A tracked robot swings a climbing arm at each corner. The shaft carries torque from a chain drive inside the hull, through a hollow axle, to that arm. Positions are measured outward from the inner face of the chain-side bearing.

- Bearings: 20 × 37 × 9 mm at 0 to 9, and 20 × 32 × 7 mm at 138 to 145. Leave about 0.3 mm of end play.
- Lip seal: for a 22 mm diameter, at 145 to 152.
- Drive hub: 20 mm bore, from −29 to 0.
- Arm hub: 20 mm bore, from 153 to 184. Both hubs must come off for service.
- The hollow axle's bore is 30 mm between the bearings.
- Torque: 100 N m either way, where a clutch slips. Side load: 340 N at 181.
- Chain pull: 2.2 kN on the drive hub at −28.5, from that torque at a radius of 45.6 mm.
- Grit reaches the outer end. Eight are needed each year.

The shaft must pass 100 N m through 20 mm bearings and still let both hubs come off. I turn it from 42CrMo4 and mill two opposite keyways, 6 mm wide and 3.5 mm deep, at each end. Two keys share 10 kN at the surface, about 105 MPa each on the hub side. One alone would see twice that.

The keyways leave a 13 mm core, with an M8 thread in it. Taken alone, that core would see about 270 MPa in shear, so I choose alloy steel over plain C45. The chain bends the shaft most: 2.2 kN × 33 mm gives 92 MPa at the chain-side bearing. The side load does less: 340 N × 40 mm gives 17 MPa at the outer bearing. With bending and twist together, the core alone would reach about 500 MPa, so the steel must be quenched and tempered, to yield at 650 MPa or more.

A 22 mm collar, 8 mm long, runs under the seal. Its inner step rests on the outer bearing and its outer end stops the arm's hub. The M8 thread in each end takes a retaining screw. The inner end stands 0.3 mm past the drive hub's seat, so the washer stops on the shaft and the end play remains.

CAD program (CadQuery, mm):

```python
"""Flipper shaft. z runs outward, and the inner face of the chain-side bearing lies at z = 63."""

import cadquery as cq

SHAFT_BEARING = (20, 32, 7)
SHAFT_BEARING_ZS = (63, 201)
SHAFT_D = 20
COLLAR_D = 22
HUB_L = 26
HUB_PILOT = 5
HUB_Z = 242
KEY, KEY_TURNS = (6, 25), (0, 180)
CLUTCH_FLOOR = 34
THREAD_PITCH = {8: 1.25}
UP = 1
DOWN = -1


def drill_depth(d, depth):
    """A blind thread is drilled two pitches deeper than it is tapped."""
    return round(depth + 2 * THREAD_PITCH[d], 1)


def hole_shape(d, depth, way, z):
    core = (d - THREAD_PITCH[d]) / 2
    drilled = drill_depth(d, depth)
    wall = [(0, 0), (d / 2, 0), (d / 2, depth), (core, depth), (core, drilled), (0, drilled + 0.6 * core)]
    return (
        cq.Workplane("XZ", origin=(0, 0, z))
        .polyline([(r, way * h) for r, h in wall])
        .close()
        .revolve(360, (0, 0, 0), (0, 1, 0))
    )


SHAFT_ENDS = (CLUTCH_FLOOR - 0.3, HUB_Z + HUB_PILOT - 0.5)
KEY_ZS, KEY_DEPTH = (SHAFT_BEARING_ZS[0] - 14, HUB_Z - 12), 3.5  # DIN 6885, two at each end
SHAFT_HOLES = [(8, 16, UP, SHAFT_ENDS[0]), (8, 16, DOWN, SHAFT_ENDS[1])]


def keyway(z, floor, wide, long):
    """The outline of a shaft's keyway, open toward +x."""
    return cq.Workplane("YZ", origin=(floor, 0, z)).slot2D(long, wide, 90)


(low, high), r = SHAFT_ENDS, SHAFT_D / 2 - 0.005
collar_z = SHAFT_BEARING_ZS[1] + SHAFT_BEARING[2]

collar = (
    cq.Workplane("XY", origin=(0, 0, collar_z))
    .circle(COLLAR_D / 2)
    .extrude(HUB_Z - HUB_L - collar_z)
    .faces(">Z")
    .edges()
    .chamfer(0.4)
)
shaft = (
    cq.Workplane("XY", origin=(0, 0, low))
    .circle(r)
    .extrude(high - low)
    .faces("<Z or >Z")
    .edges()
    .chamfer(1)
    .union(collar)
)

for z in KEY_ZS:
    key = keyway(z, SHAFT_D / 2 - KEY_DEPTH, *KEY).extrude(KEY_DEPTH)
    for turn in KEY_TURNS:
        shaft = shaft.cut(key.rotate((0, 0, 0), (0, 0, 1), turn))

for hole in SHAFT_HOLES:
    shaft = shaft.cut(hole_shape(*hole))

result = shaft
```
